One base serves three ball-screw slides in a surgical robot: 90 a year. It lies flat or stands upright.

Datum: screw axis and mid-travel, x along the screw. Two rails, 300 × 12 mm, lie at y ±35, undersides 10 above the axis, each with twelve M3 screws 25 apart. They must be straight and parallel.

The bearing blocks' feet are 57.8 wide and stand 22 below the axis. Their M3 screws are at x 98 and 128, y ±24.8, and x −165, y ±21. Sensor screws, M3: x −128 and 47, y 0.

The structure underneath may lie up to 32 below the axis. Depending on the slide, it has M5 threads at two of x −120, −35 and 35, y ±14, and 6 mm pins at x −24 and either −100 or 24, y 0. Pin distances scatter slightly.

Loads: 200 N on the rails, 560 N peak along the screw.

Everything here depends on rails, screw and pins being true to each other, so I mill it from 6061-T6 flat bar and cut rail seats, their edges and the pin holes in one set-up.

The section is a U, 86 wide and 40 high. The floor is 6 mm, so the underside lies 28 below the axis. Ribs 14 mm wide carry the rails. A lip 2 mm high outside each seat is the edge that the rail is pushed against, so the fitter does not have to align it by gauge. The ribs stand 58 apart, which guides the blocks' feet with 0.1 mm on each side.

The pin at x −24 is used every time and gets a round 6.02 mm hole. The other two places are slots, 1 mm longer than wide: they stop rotation and forgive the scatter. M5 clearance holes serve all three patterns. Threads in the floor go right through, two diameters for M3.

CAD program (build123d, mm):

```python
"""Bed. z = 0 is its underside, 28 below the screw's axis."""

import math
from typing import NamedTuple
from build123d import *

X, Y, Z = Vector(1, 0, 0), Vector(0, 1, 0), Vector(0, 0, 1)
ADD = Mode.ADD
CUT = Mode.SUBTRACT
HERE = Location()
PITCH = {2: 0.4, 2.5: 0.45, 3: 0.5, 4: 0.7, 5: 0.8, 6: 1, 8: 1.25, 12: 1.75}
CLEARANCE = {2: 2.4, 2.2: 2.6, 2.5: 2.9, 2.9: 3.4, 3: 3.4, 4: 4.5, 5: 5.5, 6: 6.6, 8: 9}
COUNTERBORE = {2: 4.5, 2.2: 5, 2.5: 5.5, 2.9: 6.5, 3: 6.5, 4: 8.5, 5: 9.5, 6: 11, 8: 14}
HEADS = {  # diameter, height, key
    "ISO4762": {2: (3.8, 2, 1.5), 2.5: (4.5, 2.5, 2), 3: (5.5, 3, 2.5), 4: (7, 4, 3), 5: (8.5, 5, 4), 6: (10, 6, 5), 8: (13, 8, 6)},
    "ISO7380": {2.5: (4.7, 1.4, 1.5), 3: (5.7, 1.65, 2), 4: (7.6, 2.2, 2.5), 5: (9.5, 2.75, 3)},
    "TAPPING": {2.2: (4.2, 1.83, 1.5), 2.9: (5.5, 2.41, 2)},
    "ISO4026": {3: (3, 0, 1.5), 4: (4, 0, 2)},
}
CAP, BUTTON, TAPPING, GRUB = HEADS


class Screws(NamedTuple):
    """A pattern of like screws. way: where their heads face; grip: what they pass before the thread begins."""
    kind: str
    d: float
    length: float
    grip: float
    way: Vector
    points: list

    @property
    def name(self):
        return {CAP: "Cap screw M", BUTTON: "Button screw M", TAPPING: "Tapping screw ", GRUB: "Set screw M"}[self.kind] + f"{self.d:g}x{self.length:g}"

    @property
    def seats(self):
        return [facing(p, self.way) for p in self.points]


def facing(point, way):
    """The place at a point whose z looks that way."""
    return Location(Plane(Vector(point), z_dir=way))


def grid(xs, ys, zs):
    return [(x, y, z) for x in xs for y in ys for z in zs]


def both(size, middle=0):
    return middle - size, middle + size


BED_X, BED_Y, BED_FLOOR, RIB_Y, RIB_TOP = (-172, 152), 43, 6, 29, 38
RAIL_Y = 35
RAIL_W = 12
RAIL_PITCH = 25
RAIL_EDGE = 2
TAIL_X = (-170, -160)
BLOCK_FOOT = 15
SENSOR_AT = [Pos(-137, 0) * Rot(0, 0, 180), Pos(56, 0)]
BED_HOLES = (-120, -35, 35)
DOWEL_D = 6
BED_DOWELS = (-100, -24, 24)
PIN_FIT = 0.02  # a dowel's hole is so much under its size where it is pressed in, and over it where it locates
DOWEL_SLOT = 1  # one dowel of a pair locates in a slot, so much longer than wide
RAIL_SCREWS = Screws(CAP, 3, 10, 3.5, Z, grid([RAIL_PITCH * (k + 0.5) for k in range(-6, 6)], [0], [RIB_TOP + 3.5]))
BOTH_RAIL_SCREWS = RAIL_SCREWS._replace(points=[(x, y, z) for x, _, z in RAIL_SCREWS.points for y in both(RAIL_Y)])
MOTOR_BLOCK_SCREWS = Screws(CAP, 3, 14, BLOCK_FOOT - BED_FLOOR, Z, grid((98, 128), both(24.8), [BLOCK_FOOT]))
TAIL_SCREWS = Screws(CAP, 3, 14, BLOCK_FOOT - BED_FLOOR, Z, grid([sum(TAIL_X) / 2], both(21), [BLOCK_FOOT]))
SENSOR_SCREW = Screws(BUTTON, 3, 8, 4, Z, [(-9, 0, BED_FLOOR + 4)])


def bed_screws(xs, length):
    return Screws(CAP, 5, length, BED_FLOOR, Z, grid(xs, both(14), [BED_FLOOR]))


BED_SLOTS = [Vector(x, 0, BED_FLOOR) for x in BED_DOWELS[::2]]  # the middle hole is round, and every slide uses it


def moved(screws, frame):
    """A pattern of screws as seen from outside its frame."""
    return screws._replace(way=(frame * Pos(screws.way)).position - frame.position, points=[tuple((frame * Pos(p)).position) for p in screws.points])


def outline(points):
    """A sketch through corners (x, y), or (x, y, radius) where they are rounded."""
    with BuildSketch() as sketch:
        with BuildLine():
            Polyline(*[p[:2] for p in points], close=True)
        make_face()
        for x, y, r in (p for p in points if len(p) > 2 and p[2]):
            fillet(sketch.vertices().sort_by_distance((x, y, 0))[0], r)
    return sketch.sketch


def slab(sketch, axis, span, mode=ADD):
    """Extrudes a sketch, or a list of corners, along an axis. Its plane is yz for X, xz for Y, xy for Z."""
    sketch = outline(sketch) if isinstance(sketch, list) else sketch
    plane, way = {"X": (Plane.YZ, X), "Y": (Plane.XZ, Y), "Z": (Plane.XY, Z)}[axis]
    extrude(Pos(way * min(span)) * (plane * sketch), amount=max(span) - min(span), dir=way, mode=mode)


def block(xs, ys, zs, mode=ADD, r=0, axis="Z"):
    """A box between limits, with the edges along one axis rounded."""
    us, vs, span = {"X": (ys, zs, xs), "Y": (xs, zs, ys), "Z": (xs, ys, zs)}[axis]
    slab([(us[i], vs[k], r) for i, k in ((0, 0), (1, 0), (1, 1), (0, 1))], axis, span, mode)


def capsule(a, b, width):
    """The sketch of a bar with round ends about two centres."""
    a, b = Vector(a), Vector(b)
    with BuildSketch() as sketch:
        with Locations((a + b) / 2):
            SlotCenterToCenter((b - a).length, width, rotation=math.degrees(math.atan2((b - a).Y, (b - a).X)))
    return sketch.sketch


def turned(profile, places=(HERE,), mode=ADD):
    """Revolves a profile of (radius, z) about the z of each place."""
    with BuildPart(mode=Mode.PRIVATE) as body:
        revolve(Plane.XZ * outline(profile), Axis.Z)
    add([place * body.part for place in places], mode=mode)


def drilled(d, depth, places, above=0):
    """Plain holes, down from each place."""
    turned([(0, above), (d / 2, above), (d / 2, -depth), (0, -depth)], places, CUT)


def threaded(d, depth, places, start=0):
    """Blind tapped holes, with the tap drill's overrun and point."""
    core, end = (d - PITCH[d]) / 2, start + depth + 2.5 * PITCH[d]
    turned([(0, -start), (d / 2, -start), (d / 2, -start - depth), (core, -start - depth), (core, -end), (0, -end - 0.6 * core)], places, CUT)


def dowel_slot(centre, span):
    """It holds a dowel across x, and leaves it free along x."""
    slab(capsule(*[(x, centre.Y) for x in both(DOWEL_SLOT / 2, centre.X)], DOWEL_D + PIN_FIT), "Z", span, CUT)


def passes(screws, sunk=0, above=0):
    """Clearance holes for a pattern of screws, counterbored if their heads are sunk."""
    drilled(CLEARANCE[screws.d], screws.grip + above, screws.seats, above)
    if sunk:
        drilled(COUNTERBORE[screws.d], 0, screws.seats, sunk)


def takes(screws, through=0):
    """The threads for a pattern of screws: blind, or through a wall of that thickness. Tapping screws get a pilot hole."""
    if screws.kind == TAPPING:
        drilled(round(0.8 * screws.d, 1), screws.length + 1, screws.seats, -screws.grip)
    elif through:
        drilled(screws.d, screws.grip + through, screws.seats, -screws.grip)
    else:
        threaded(screws.d, screws.length - screws.grip + 2 * PITCH[screws.d], screws.seats, screws.grip)


with BuildPart() as bed:
    block(BED_X, both(BED_Y), (0, RIB_TOP + RAIL_EDGE))
    block(BED_X, both(RAIL_Y + RAIL_W / 2), (RIB_TOP, RIB_TOP + RAIL_EDGE), CUT)
    block(BED_X, both(RIB_Y), (BED_FLOOR, RIB_TOP), CUT)
    drilled(DOWEL_D + PIN_FIT, BED_FLOOR, [Pos(BED_DOWELS[1], 0, BED_FLOOR)])
    for centre in BED_SLOTS:
        dowel_slot(centre, (0, BED_FLOOR))
    takes(BOTH_RAIL_SCREWS)
    takes(MOTOR_BLOCK_SCREWS, BED_FLOOR)
    takes(TAIL_SCREWS, BED_FLOOR)
    for at in SENSOR_AT:
        takes(moved(SENSOR_SCREW, at), BED_FLOOR)
    passes(bed_screws(BED_HOLES, 16))

result = bed.part
```
